This is the backbone of a prosthetic left hand, 200 a year. Origin on the wrist axis; X to the fingers, Y to the back, Z to the thumb; mm.

- Wrist hub: face X 3.4, 12 pilot, M3 clearance holes at Y ±5, Z ±13.2. A 1.4 mm lead leaves its centre toward the back, through a slit rubber bush for a 12 hole, bore 4.
- Finger blocks, 14 wide: knuckles at Y 4.5, (X, Z, fan) = (90.5, 28, 3°), (92.5, 9.5, 0°), (92, -9, -2°), (83, -28, -2°). Bases at Y -4, from 45 to 10 behind the knuckle; M2 screws 13.5 behind, ±5.1. A 2.5 thick link dips below each base, back to 22.7 behind the knuckle.
- Thumb frame, 16.2 wide, on the palm side: base Y -6.4, M2 threads at X 24.8 and 37.2, Z 12.5 and 23.7. The ribbons of the two thumb motors pass through the plate to the board, near (X, Z) = (17.5, 12.5) and (31, -30).
- M2 threads (X, Z): covers (7.4, ±8) at Y 8, (7.4, -8) at Y -8, (36, -35), (63, -19), (64, 18); board (37, 17.8), (34, -16.7).

Worst load: 500 N push toward the wrist, at the height of the knuckles. Sweat.

Everything in the hand hangs on this piece, so positions matter more than shape. I mill it from 7075 and anodise it. The wrist's pilot and threads come first; outline, tracks and nearly all fixing holes follow in one set-up from the back, so the knuckles keep their places.

It is a 5 mm plate, Y -8 to -3, with a foot 16 mm high at the wrist. Each finger block lies in a track 14.1 mm wide and 1 mm deep, which takes side loads off its two M2 screws. The track is open at the front, so a finger slides out. A notch 3.4 mm wide, ending 23.1 mm behind each knuckle, clears the link.

The thumb frame sits 1.6 mm deep in the palm side. A 4 mm slot in the foot lets the lead be laid in from the back. The foot's palm-side thread at Z 8 is a spare.

Four windows save weight, and two of them, at the wrist and at the little finger's edge, let the thumb motors' ribbons through. Beside the one at the wrist about 16 mm of width remains. There the push, 10 mm off the plate's middle, makes 5 N m and about 80 MPa, far below the yield of 7075.

CAD program (CadQuery, mm):

```python
"""Chassis."""

import cadquery as cq

HUB_FACE = 3.4
HUB_PILOT_D = 12
HUB_SCREWS = [(y, z) for y in (-5, 5) for z in (-13.2, 13.2)]
PALM_SCREWS_SHORT, PALM_SCREWS_LONG = [(7.4, -8), (36, -35)], [(63, -19), (64, 18)]
CHASSIS_Y, TRACK_DEEP, FOOT_LONG, FOOT_WIDE, CHASSIS_FRONT, LINK_NOTCH = (-8, -3), 1, 8, 37, -10.6, (12.5, 3.4)
LEAD_SLOT = 4  # the wrist's lead is laid into the foot through it
CHASSIS_RADIAL, CHASSIS_ULNAR = [(21.5, 26.8, 4), (55.5, 26.8, 4), (61.7, 34.4, 2)], [(52, -34.5, 8), (42, -38.5, 5), (30, -38.5, 5), (18, -22, 6)]
CHASSIS_WINDOWS = [((14, 21), (-10, 15), 3), ((26, 39), (-31, -21), 3), ((51, 63), (4.5, 14), 3), ((51, 63), (-13, -3), 3)]  # x, z, corner
BOARD_POSTS = [(37, 17.8), (34, -16.7)]
KNUCKLE_Y = 4.5
FINGERS = {"index": (90.5, 28, 3, 71, 52), "middle": (92.5, 9.5, 0, 69, 52), "ring": (92, -9, -2, 65, 44), "little": (83, -28, -2, 71, 40)}
BLOCK_WIDE = 14
BLOCK_Y = (-6.5, 8.5)
BLOCK_REAR = -45
BLOCK_SCREWS = [(-13.5, -5.1), (-13.5, 5.1)]
THUMB_X = 31
THUMB_Z = 19.5
FRAME_CLAMP = (12.7, 19.5)
FRAME_WIDE = 16.2
FRAME_SUNK = 1.6
FRAME_SCREWS = [(x, z) for x in (-4.2, 7) for z in (-6.2, 6.2)]
TAP_DRILL = {2: 1.6, 3: 2.5}
PITCH = {2: 0.4, 3: 0.5}
SINK_D = {2: 4.5, 3: 6.8}
CLEARANCE = {2: 2.2, 3: 3.4}
M2_THREAD, M3_THREAD = 5, 6
MODULES = {name: cq.Location((x, KNUCKLE_Y, z), (0, 1, 0), -fan) for name, (x, z, fan, _, _) in FINGERS.items()}


def spot(place, x, z):
    """The X and Z of a point in a place."""
    at = (place * cq.Location((x, 0, z))).toTuple()[0]
    return at[0], at[2]


def cuboid(x, y, z):
    return cq.Workplane().box(x[1] - x[0], y[1] - y[0], z[1] - z[0], centered=False).translate((x[0], y[0], z[0]))


def centred(size):
    return -size / 2, size / 2


def rounded_box(x, y, z, r):
    return cuboid(x, y, z).edges("|Y").fillet(r)


def tapped(workplane, points, m, depth):
    """Blind threads along a workplane's normal, with the tap drill's hole two pitches beyond them."""
    r, deep = TAP_DRILL[m] / 2, depth + 2 * PITCH[m]
    thread = (
        cq.Workplane("XZ")
        .polyline([(0, 0), (m / 2, 0), (m / 2, depth), (r, depth), (r, deep), (0, deep + 0.36 * r)])
        .close()
        .revolve(360, (0, 0), (0, 1))
        .val()
    )
    return workplane.pushPoints(points).eachpoint(lambda loc: thread.moved(loc), True)


FOOT_X = (HUB_FACE, HUB_FACE + FOOT_LONG)
FOOT_HOLES = [(PALM_SCREWS_SHORT[0][0], side * PALM_SCREWS_SHORT[0][1]) for side in (1, -1)]
BLOCK_SCREW_PLACES = [spot(module, x, z) for module in MODULES.values() for x, z in BLOCK_SCREWS]
CHASSIS_TAPS = [*PALM_SCREWS_SHORT[1:], *PALM_SCREWS_LONG, *BOARD_POSTS, *BLOCK_SCREW_PLACES]
FRAME_SCREW_PLACES = [(THUMB_Z - x, THUMB_X - z) for x, z in FRAME_SCREWS]  # z, x


def chassis_outline():
    """Corners (x, z) or (x, z, radius). Its front edge steps from knuckle to knuckle, with a notch for each drive link."""
    front, (deep, wide) = [], LINK_NOTCH
    for module in MODULES.values():
        for x, z, *r in ((0, 7.9), (0, wide / 2), (-deep, wide / 2, 1.6), (-deep, -wide / 2, 1.6), (0, -wide / 2), (0, -7.9)):
            front.append((*spot(module, CHASSIS_FRONT + x, z), *r))
    return [(FOOT_X[0], FOOT_WIDE / 2), (FOOT_X[1] + 2, FOOT_WIDE / 2, 4), *CHASSIS_RADIAL, *front, *CHASSIS_ULNAR, (FOOT_X[1] + 2, -FOOT_WIDE / 2, 4), (FOOT_X[0], -FOOT_WIDE / 2)]


corners = chassis_outline()
chassis = (
    cq.Workplane("XZ", origin=(0, CHASSIS_Y[1], 0))
    .polyline([corner[:2] for corner in corners])
    .close()
    .extrude(CHASSIS_Y[1] - CHASSIS_Y[0])
)
for x, z, *r in corners:
    if r:
        chassis = chassis.edges(cq.selectors.NearestToPointSelector((x, sum(CHASSIS_Y) / 2, z))).fillet(r[0])

chassis = chassis.union(cuboid(FOOT_X, (CHASSIS_Y[0], -CHASSIS_Y[0]), centred(FOOT_WIDE)))
for x, z, r in CHASSIS_WINDOWS:
    chassis = chassis.cut(rounded_box(x, (-10, 0), z, r))

# the opposition frame's seat is open toward the thumb edge
chassis = chassis.cut(
    rounded_box(
        (THUMB_X - (FRAME_WIDE + 0.1) / 2, THUMB_X + (FRAME_WIDE + 0.1) / 2),
        (CHASSIS_Y[0] + FRAME_SUNK - 2, CHASSIS_Y[0] + FRAME_SUNK),
        (THUMB_Z - FRAME_CLAMP[1] - 0.3, THUMB_Z + 16),
        1.6,
    )
)

chassis = chassis.cut(cq.Workplane("YZ").circle(HUB_PILOT_D / 2).extrude(FOOT_X[1] + 0.5))
chassis = chassis.cut(cuboid(FOOT_X, (0, -CHASSIS_Y[0]), centred(LEAD_SLOT)))
chassis = chassis.cut(tapped(cq.Workplane("YZ", origin=(FOOT_X[0], 0, 0)), HUB_SCREWS, 3, M3_THREAD))
for side in (1, -1):
    face = cq.Plane((0, side * CHASSIS_Y[0], 0), (1, 0, 0), (0, side, 0))
    chassis = chassis.cut(tapped(cq.Workplane(face), FOOT_HOLES, 2, M2_THREAD))

chassis = (
    chassis.copyWorkplane(cq.Workplane("XZ", origin=(0, CHASSIS_Y[0], 0)))
    .pushPoints(CHASSIS_TAPS)
    .hole(2)
    .copyWorkplane(cq.Workplane("ZX", origin=(0, CHASSIS_Y[1], 0)))
    .pushPoints(FRAME_SCREW_PLACES)
    .cskHole(CLEARANCE[2], SINK_D[2], 90)
)

# a shallow track for each knuckle block, open at the front
track = rounded_box((BLOCK_REAR - 2.5, 0), (-BLOCK_Y[1], -BLOCK_Y[1] + 2 * TRACK_DEEP), centred(BLOCK_WIDE + 0.1), 2.1)
for module in MODULES.values():
    chassis = chassis.cut(cq.Workplane(obj=track.val().moved(module)))

result = chassis
```
